Please design the middle reduction gear of a micro servo. It turns freely on a 1.3 mm brass shaft, between a fixed boss, 3.0 mm across, at z 0 and the output gear's hub at z 3.45. A push on the output passes down through it to the boss.

A second shaft stands 4.4 mm away. On it, an acetal pinion with 12 teeth, module 0.2, shift 0.55 and tip 3.0 mm drives this gear at 2.5:1; its teeth end at z 1.1. Above it, an acetal wheel with 24 teeth, module 0.25, shift −0.03 and tip 6.64 mm, z 1.25 to 3.25, is driven by this gear at 2.4:1. Pressure angle is 20°.

The surrounding well is 7.0 mm across. Stall torque here is 10.6 mN m and speed about 750 rpm, reversing, greased. One per servo, 200,000 servos a year.

The ratios set 30 teeth on the wheel and 10 on the pinion. The wheel's tips reach 6.62 mm, inside the 7.0 mm well. Its face is 1.0 mm, so it stays 0.2 mm below the larger wheel that overlaps it.

At stall the pinion carries 10.6 mN m / 1.29 mm = 8.2 N. Its root circle is 2.08 mm and the bore 1.325 mm, which leaves a rim of only 0.38 mm. I mould it in nylon, which fills so thin a rim and runs against acetal on both sides.

The gear is 3.35 mm long, so it has 0.1 mm of play in all. A plain collar 2.03 mm across ends the pinion and carries the axial push clear of the teeth. The bore has a lead-in at the wheel end, where the shaft enters. Gate stubs stay in wells 0.3 mm deep.

The part in CadQuery (millimetres):

```python
"""Third gear."""

import math
import cadquery as cq

LEAD_IN = 0.2
CLEAR = 0.1
PINIONS = [(0.15, 8, 0.2, 1.56, 0.86), (0.15, 11, 0.5, 2.06, 1.38), (0.2, 12, 0.55, 3.0, 2.1), (0.25, 10, 0.7, 3.16, 2.08), (0.3, 8, 0.8, 3.32, 2.0)]
WHEELS = [(0.15, 30, -0.2, 4.76, 4.06), (0.15, 43, 0.22, 6.84, 6.16), (0.2, 30, 0.61, 6.62, 5.72), (0.25, 24, -0.03, 6.64, 5.56), (0.3, 20, -0.03, 6.72, 5.4)]
FACES = [0.8, 0.8, 1.0, 2.0, 3.7]
PRESSURE_ANGLE, BACKLASH = 20, 0.025
ROOT_ROUND = 0.3  # in modules
PINION_TURNS = [0, 0, 0, 180, 0]  # each pinion points a tooth at its wheel, and the wheel a gap at the pinion
WHEEL_TURNS = [turn + 180 + 180 / teeth for turn, (_, teeth, *_) in zip(PINION_TURNS, WHEELS)]
CEILING, WHEEL_GAP, END_PLAY, BORE_PLAY = 20.6, 0.2, 0.05, 0.025
STACK_Z = [CEILING - sum(face + WHEEL_GAP for face in FACES[k:]) for k in range(1, 5)]
WHEEL_Z = [STACK_Z[1] + FACES[2] - FACES[0], *STACK_Z]
THRUST_HIGH = 0.1  # the plain collar on the pinion's end
GATES, GATE_WELL_D, GATE_WELL_DEEP = 3, 0.8, 0.3
GATE_RINGS = [root_d / 3 for *_, root_d in WHEELS]  # radii, outside the thrust faces
POT_SHAFT_D = 1.3


def polar(radius, degrees):
    return radius * math.cos(math.radians(degrees)), radius * math.sin(math.radians(degrees))


def spur_gear(width, module, teeth, shift, tip_d, root_d, turn=0.0):
    """An involute spur gear with round roots; a tooth lies at the angle turn."""
    alpha = math.radians(PRESSURE_ANGLE)
    base = module * teeth / 2 * math.cos(alpha)
    half_gap = (math.pi / 2 - 2 * shift * math.tan(alpha) + BACKLASH / module / 2) / teeth - math.tan(alpha) + alpha
    first, last = (math.sqrt(max((r / base) ** 2 - 1, 0)) for r in (root_d / 2 + ROOT_ROUND * module, tip_d / 2 + BACKLASH / 2))
    rolls = [first + (last - first) * k / 4 for k in range(5)]
    left = [polar(base * math.hypot(1, roll), math.degrees(half_gap + roll - math.atan(roll))) for roll in rolls]
    right = [(x, -y) for x, y in reversed(left)]
    gap = (
        cq.Workplane("XY")
        .moveTo(*left[0])
        .spline(left[1:], includeCurrent=True)
        .lineTo(tip_d / 2 + module, 0)
        .lineTo(*right[0])
        .spline(right[1:], includeCurrent=True)
        .threePointArc((root_d / 2, 0), left[0])
        .close()
        .extrude(width)
        .val()
    )
    gaps = (
        cq.Workplane("XY")
        .polarArray(0, turn + 180 / teeth, 360, teeth)
        .eachpoint(lambda loc: gap.moved(loc))
    )
    return cq.Workplane("XY").circle(tip_d / 2).extrude(width).cut(gaps)


stage = 2
shaft_d = POT_SHAFT_D
height = WHEEL_Z[4] - END_PLAY - WHEEL_Z[2]

*_, pinion_root_d = PINIONS[stage + 1]
wheel = spur_gear(FACES[stage], *WHEELS[stage], WHEEL_TURNS[stage])
pinion = spur_gear(height - THRUST_HIGH, *PINIONS[stage + 1], PINION_TURNS[stage + 1])
collar = cq.Workplane("XY").circle((pinion_root_d - CLEAR / 2) / 2).extrude(height)
gear = wheel.union(pinion).union(collar)

# Wells that keep the gates' stubs under the wheel's face
gear = (
    gear.faces("<Z")
    .workplane(origin=(0, 0, 0))
    .polarArray(GATE_RINGS[stage], 0, 360, GATES)
    .circle(GATE_WELL_D / 2)
    .cutBlind(-GATE_WELL_DEEP)
)

# Bore, with its lead-in where the shaft enters
gear = (
    gear.faces("<Z")
    .workplane(origin=(0, 0, 0))
    .cskHole(shaft_d + BORE_PLAY, shaft_d + LEAD_IN, 60)
)

result = gear
```
